Needed: a permanent closure for the dead end of a cooling-water manifold.

The manifold is a stainless 304 tube, 20 mm outside and 17 mm inside, sawn square. Take the sawn end as datum. Inside, a 9 mm nipple crosses the bore with its axis 26 mm from the datum, so the closure may reach in no more than 20 mm. Outside there is 20 mm of room, and the closure shouldn't stand out beyond the tube's diameter.

Water is at 1 bar in use and 3 bar in the leak test, which pushes the closure outward with 68 N. The nipples are torch brazed into the same tube, and the closure may be joined in the same heat. It is never opened. Solvent splashes reach the outside. Quantity: 600 a year.

Since the tube is brazed anyway, a brazed plug needs no thread or seal. It is turned from 20 mm bar of the same 304, so both sides expand alike and don't corrode each other.

The spigot is 16.9 mm in diameter, which leaves 0.05 mm all round for the filler to creep into. It reaches 6 mm in, well short of the nipple. The chamfer takes 0.5 mm of that, so the joint's area is π x 16.9 x 5.5 = 292 mm², and the test load of 68 N shears it with 0.2 MPa.

A 0.5 mm chamfer leads the spigot in. The head is 2 mm thick and as wide as the tube: it stops the plug at the right depth and covers the sawn edge.

CAD program (build123d, mm):

```python
"""Pipe plug."""

from math import acos, hypot, sin, tan
from build123d import *

PIPE_D = 20
PIPE_WALL = 1.5
BRAZE_GAP = 0.1
PLUG_IN = 6
PLUG_HEAD = 2


def rounded(points):
    """Turns each corner (u, v, radius) into a line and an arc (u, v, u on the way, v on the way)."""
    out = []
    for i, p in enumerate(points):
        if len(p) != 3:
            out.append(p)
            continue
        at = Vector(p[:2])
        a, b = ((Vector(points[k % len(points)][:2]) - at).normalized() for k in (i - 1, i + 1))
        half = acos(a.dot(b)) / 2
        start, end, mid = at + a * (p[2] / tan(half)), at + b * (p[2] / tan(half)), at + (a + b).normalized() * (p[2] / sin(half) - p[2])
        out += [(start.X, start.Y), (end.X, end.Y, mid.X, mid.Y)]
    return out


def outline(points, plane=Plane.XZ):
    """The face inside a closed row of points, corners and arcs."""
    points = rounded(points)
    edges = [Edge.make_three_point_arc(a[:2], b[2:], b[:2]) if len(b) == 4 else Edge.make_line(a[:2], b)
             for a, b in zip(points, points[1:] + points[:1]) if hypot(a[0] - b[0], a[1] - b[1]) > 1e-6]
    return plane * Face(Wire(edges))


def turned(profile, mode=Mode.ADD):
    """Revolves a profile of (r, z), closed along the axis."""
    return revolve(outline([(0, profile[0][1]), *profile, (0, profile[-1][1])]), Axis.Z, mode=mode)


SPIGOT_R = PIPE_D / 2 - PIPE_WALL - BRAZE_GAP / 2
PIPE_PLUG_PROFILE = [(SPIGOT_R - 0.5, -PLUG_IN), (SPIGOT_R, 0.5 - PLUG_IN), (SPIGOT_R, 0), (PIPE_D / 2, 0), (PIPE_D / 2, PLUG_HEAD)]

with BuildPart() as part:
    turned(PIPE_PLUG_PROFILE)

result = part.part
```
